- Keeps rain out of, and grain dust inside, a drone's 70 L hopper when the lid is shut.
- The hopper's mouth is an eight-sided outline, 374 mm long and 376 mm wide, with corners rounded by 22 mm. Taking that outline as datum, its flat top runs from 6 to 12 mm inside it. Outside the flat, the edge is rounded by 6 mm.
- With the lid latched, 4.5 mm remains between that top and the lid's underside.
- The lid is of polypropylene and has a rib all round, whose outer face is 13.5 mm inside the outline.
- One plastic hook at the front and two hinges at the rear hold the lid, so the closing force must stay low.
- Replaced by hand in the field.
- Fertiliser, sun and washing. 3,000 a year.

Low force over a long rim asks for soft closed-cell foam, not solid rubber. I use EPDM foam, 6.4 mm thick. The 4.5 mm gap squeezes it by 1.9 mm, or 30 %, which leaves room for a moulded mouth that isn't quite flat.

At a quarter squeeze this foam presses with about 20 kPa. The ring also bears on 2 mm of the mouth's rounded edge, which drops by only 0.3 mm there. Over a contact some 1,290 mm long and 8 mm wide that is around 200 N, and somewhat more when fully shut, shared by hook and hinges.

The ring is 10 mm wide, from 4 to 14 mm inside the outline, so it covers the flat top with 2 mm to spare on each side. Its inner edge is 0.5 mm smaller than the rib all round, which stretches it by only 3 mm in 1,250, or 0.25 %. A foam ring this size can come off the die with more error than that, so the rib centres it but won't hold it up when the lid opens. An acrylic adhesive backing does that, over the full 10 mm of its upper face and of a grade for polypropylene. It is some 0.1 mm thick, which takes the squeeze only from 30 to 31 %. An operator can still peel it off, wipe the lid clean and dry, and stick on another.

It is flat and of one thickness, so one die cuts it whole, without a joint to leak.

The part in build123d (millimetres):

```python
"""Lid gasket."""

import math
from build123d import *

CUT = Mode.SUBTRACT
HERE = Location()


def spot(place, *p):
    return (place * Pos(*p)).position


def way(place, *v):
    return spot(place, *v) - place.position


def mirrored(half):
    return [*half, *[(p[0], -p[1], *p[2:]) for p in half[::-1] if p[1]]]


MOUTH_PLAN = [(-245, 0), (-245, 112), (-180, 188), (68, 188), (129, 124), (129, 0)]
MOUTH_R = 22
GASKET_T, GASKET_EDGES = 6.4, (-4, -14)  # closed-cell EPDM, 20 kPa at a quarter squeeze; its whole upper face has an adhesive backing


def sketch(points):
    """A face through the corners; a third number rounds that corner."""
    face = Face(Wire.make_polygon([p[:2] for p in points]))
    for x, y, r in (p for p in points if len(p) > 2 and p[2]):
        face = face.fillet_2d(r, [face.vertices().sort_by_distance((x, y, 0))[0]])
    return face


def grown(points, by):
    """The same outline, moved outward."""
    pts = [Vector(*p[:2]) for p in points]
    hand = math.copysign(1, sum(a.cross(b).Z for a, b in zip(pts, pts[1:] + pts[:1])))
    out = []
    for p, a, b, c in zip(points, pts[-1:] + pts, pts, pts[1:] + pts[:1]):
        u, v = (b - a).normalized(), (c - b).normalized()
        q = b + (u + v).cross(Vector(0, 0, hand)) * (by / (1 + u.dot(v)))
        r = max(p[2] + by * math.copysign(1, hand * u.cross(v).Z), 0.8) if len(p) > 2 and p[2] else 0
        out.append((q.X, q.Y, r))
    return out


def prism(points, z0, z1, draft=0, on=HERE):
    """The outline at z0, drawn to z1 and narrowing by the draft."""
    solid = Solid.extrude(Pos(0, 0, z0) * sketch(points), (0, 0, z1 - z0))
    if draft:
        sides = [f for f in solid.faces() if abs(f.normal_at().Z) < 1e-6]
        solid = solid.draft(sides, Plane((0, 0, z0), z_dir=(0, 0, z1 - z0)), draft)
    return on * solid


def pad(points, z0, z1, draft=0, on=HERE, mode=Mode.ADD):
    if draft:
        add(prism(points, z0, z1, draft, on), mode=mode)
    else:
        extrude(on * Pos(0, 0, z0) * sketch(points), z1 - z0, dir=way(on, 0, 0, 1), mode=mode)


def mouth(by):
    return grown(mirrored([(x, y, MOUTH_R) for x, y in MOUTH_PLAN[1:-1]]), by)


with BuildPart() as gasket:
    pad(mouth(GASKET_EDGES[0]), 0, GASKET_T)
    pad(mouth(GASKET_EDGES[1]), 0, GASKET_T, mode=CUT)

result = gasket.part
```
